We need the end piece that joins a frame tube to a folding hinge and also lets the hinge be locked open. Sixteen a year, for indoor use in dust.

Take the hinge axis as datum, x along the tube, z up. The hinge pin is 16 mm and runs in two flanged bushes: 18 mm outside, 12 long overall, flange 24 × 1. The fork around them has a slot 60.4 wide. The tube is 48 mm outside, bored to 44.6 for 38 mm; its end lies at x = 56, and an 8 mm cross pin passes vertically at x = 74.

With the hinge open, a 9.95 mm lock pin crosses at x = 11.5, z = 47, inside a slot 12 wide. A stop screw touches at x = −10.5, z = 43.8, pushing toward the tube and 16 degrees upward. Design the lock for 2.4 kN across its pin.

The hinge, the tube and the lock must keep their places to each other, so I mill all three features from one block of 6061-T6 and ream the hinge bore.

The body is 58 mm wide. With two 1 mm bush flanges it leaves 0.4 mm of end play in the 60.4 slot. Its nose has a radius of 24, which puts 15 mm of metal round the bush seat. Chamfers of 1 mm at the seat clear the bend under each flange.

A round neck leads to a 44.5 mm spigot, 36 long, that enters the bored tube. The spigot is hollowed to 36 mm; the hollow stops 18 mm from the hinge axis, 9 mm short of the bush seat.

The locking lug is 10 mm thick, so it has 1 mm each side in its slot. At 2.4 kN the pin bears on it with about 25 MPa. Its hole is 10.3 mm, which lets the pin enter once the stop is set. Fillets of 5.5 mm spread the load at the lug's root.

The model, in build123d:

```python
"""Upper eye. Its lug meets the stop screw and takes the lock pin."""

import math
from build123d import *

FOLD = 8
UPPER_D, LOWER_D = 48, 58
TUBE_WALL, SEAT_WALL = 2, 1.7  # the tubes' ends are bored for the spigots
SPIGOT, SPIGOT_WALL, SPIGOT_FLOOR, CROSS_PIN = 36, 4, 6, 8
SLEEVE = {UPPER_D: 18, LOWER_D: 0}  # round neck between a fitting and its tube
FITTING_HALF = {UPPER_D: 27, LOWER_D: 30}
FITTING_W = 58
EYE_LENGTH, EYE_R = 38, 24
PIN_HEAD = 38
PIN_HEAD_T = 4
BUSH_OD = 18
BUSH_FLANGE = 24
BUSH_CHAMFER = 1  # at the mouth of its seat, to clear the bend under an ISO 3547 bush's flange
LOCK_TOP = 56
LOCK_BOLT = (-24, 42)
LOCK_PIN_D = 10
LOCK_LUG_PLAY = 0.3
STOP_FACE = -2
STOP_LUG_L = 34
STOP_LUG_W = 10
LEAD_IN = 0.5
PILOT_PLAY = 0.04
UP, DOWN = (Align.CENTER, Align.CENTER, Align.MIN), (Align.CENTER, Align.CENTER, Align.MAX)


def facing(origin, normal, x_dir=None):
    """A place whose z points along normal."""
    return Plane(origin, x_dir=x_dir, z_dir=normal).location


def hole(d, depth):
    Cylinder(d / 2, depth, align=DOWN, mode=Mode.SUBTRACT)


def countersink(d, across):
    Cone(d / 2, across / 2, (across - d) / 2, align=DOWN, mode=Mode.SUBTRACT)


def seat(d, depth, lead_in=LEAD_IN):
    """A fitting bore with its lead-in."""
    hole(d, depth)
    countersink(d, d + 2 * lead_in)


def nose(radius, x, half):
    """Where a line from (x, half) touches a circle of this radius round the origin."""
    a = math.atan2(half, x) + math.acos(radius / math.hypot(x, half))
    return radius * math.cos(a), radius * math.sin(a)


def round_nosed(plane, radius, shoulder, half, length):
    """An outline that is round about the origin, widens to the shoulder and runs on to length."""
    x, y = nose(radius, shoulder, half)
    with BuildSketch(plane) as outline:
        with BuildLine():
            Polyline((x, y), *([(shoulder, half)] if x < shoulder < length else []), (length, half), (length, -half), *([(shoulder, -half)] if x < shoulder < length else []), (x, -y))
            ThreePointArc((x, -y), (-radius, 0), (x, y))
        make_face()
    return outline.sketch


def add_spigot(d, x, floor):
    """Neck, spigot and cross-pin hole for a tube of diameter d, hollow from x = floor"""
    r, start = d / 2 - SEAT_WALL - PILOT_PLAY, x + SLEEVE[d]
    with Locations(facing((x, 0, 0), (1, 0, 0))):
        if SLEEVE[d]:
            Cylinder(d / 2 + 1.5, SLEEVE[d], align=UP)
        Cylinder(r, SLEEVE[d] + SPIGOT - 1, align=UP)
    with Locations(facing((start + SPIGOT - 1, 0, 0), (1, 0, 0))):
        Cone(r, r - 1, 1, align=UP)
    with Locations(facing((start + SPIGOT, 0, 0), (1, 0, 0))):
        hole(d - 2 * TUBE_WALL - 2 * SPIGOT_WALL, start + SPIGOT - floor)
    with Locations((start + SPIGOT / 2, 0, d / 2)):
        hole(CROSS_PIN, d)


def cut_pin_bore(x, d, width, sunk=False, lead_in=LEAD_IN):
    """A bore along y with a lead-in at each face; sunk: with a recess for the pin's head and cap."""
    for side in (1, -1):
        with Locations(facing((x, side * width / 2, 0), (0, side, 0))):
            if sunk:
                hole(PIN_HEAD + 1, PIN_HEAD_T)
            with Locations((0, 0, -PIN_HEAD_T * sunk)):
                seat(d, width / 2, lead_in)


def cut_bush_seats(x, width):
    """A bore along y that takes a flanged bush in each face."""
    cut_pin_bore(x, BUSH_OD, width, lead_in=BUSH_CHAMFER)


as_in_fork, side, half = Rot(0, -2 * FOLD, 0) * Rot(0, 0, 180), STOP_LUG_W / 2, FITTING_HALF[UPPER_D]
with BuildPart() as eye:
    extrude(round_nosed(Plane.XZ, EYE_R, EYE_LENGTH, half, EYE_LENGTH), amount=FITTING_W / 2, both=True)
    with BuildSketch() as lug:
        with Locations((STOP_FACE - STOP_LUG_L / 2, LOCK_TOP / 2 - 1)):
            RectangleRounded(STOP_LUG_L, LOCK_TOP - 2, 3)
    with BuildSketch(Plane.XZ) as rooted:
        add(Plane.XZ.location.inverse() * as_in_fork * Plane.XZ.location * lug.sketch)
        add(round_nosed(Plane.XY, EYE_R, EYE_LENGTH, half, EYE_LENGTH))
        fillet([v for v in rooted.vertices() if -EYE_R / 2 < v.X < EYE_LENGTH - 1 and EYE_R / 2 < v.Y < half], 5.5)
    extrude(rooted.sketch, amount=side, both=True)
    with Locations(as_in_fork * facing((LOCK_BOLT[0], -side, LOCK_BOLT[1]), (0, -1, 0))):
        seat(LOCK_PIN_D + LOCK_LUG_PLAY, STOP_LUG_W)
    cut_bush_seats(0, FITTING_W)
    add_spigot(UPPER_D, EYE_LENGTH, BUSH_FLANGE / 2 + SPIGOT_FLOOR)

result = eye.part
```
